The rail cameras of a towed trolley sit under plastic hoods, open below and toward the track's centre. Each hood's two end walls are only 3 mm thick and hang free for 119 mm, so they flap and can be knocked in by a hand or a stone. Something inside each wall should stiffen its outer part.

Measure from the wall's top edge and from the hood's open side. The wall has three 4.5 mm holes: 115 mm out and 20 mm down, 135 out and 72 down, 130 out and 100 down. The wall is flat from 11 mm below the top, and up to 148 mm out. The two walls of a hood are mirror images. Screw heads may stand only on the outside. Wet, with constant vibration; eight pieces a year.

The wall needs bending stiffness and something solid to screw into. A 4 mm plate of 6061 does both: against 3 mm of PA12-type plastic it is (4/3)³ x 69/1.7, or nearly a hundred times as stiff for the same width.

It is 42 mm wide and 99 mm high, from 11 to 110 mm below the top. That spans nearly the whole free height, stays on the flat of the wall and ends 9 mm above its lower edge. The 6 mm corners don't dig into the plastic.

Three M4 threads are tapped right through the plate, so the screws come from outside and no nuts can shake loose inside. The screws themselves could still work loose, so they go in with medium-strength thread locker. The through threads also let the same plate be turned over for the opposite wall. It is cut by laser, tapped on the drill press and anodised against the wet.

The model, in OpenSCAD:

```openscad
// Hood stiffener.

$fn = 96;
eps = 0.01;

hood_end_screws = [[115, -20], [135, -72], [130, -100]];  // outward, and up the end wall from the roof

// inside each end wall
t = 4;
x0 = 103;
y0 = -110;
x1 = 145;
y1 = -11;
corner = 6;
d = 4;  // threads stand at their major diameter

// A rectangle with round corners.
module rounded_outline() {
    offset(r = corner)
        offset(delta = -corner)
            translate([x0, y0])
                square([x1 - x0, y1 - y0]);
}

difference() {
    linear_extrude(height = t)
        rounded_outline();
    for (at = hood_end_screws)
        translate([at[0], at[1], -eps])
            cylinder(d = d, h = t + 2 * eps);
}
```
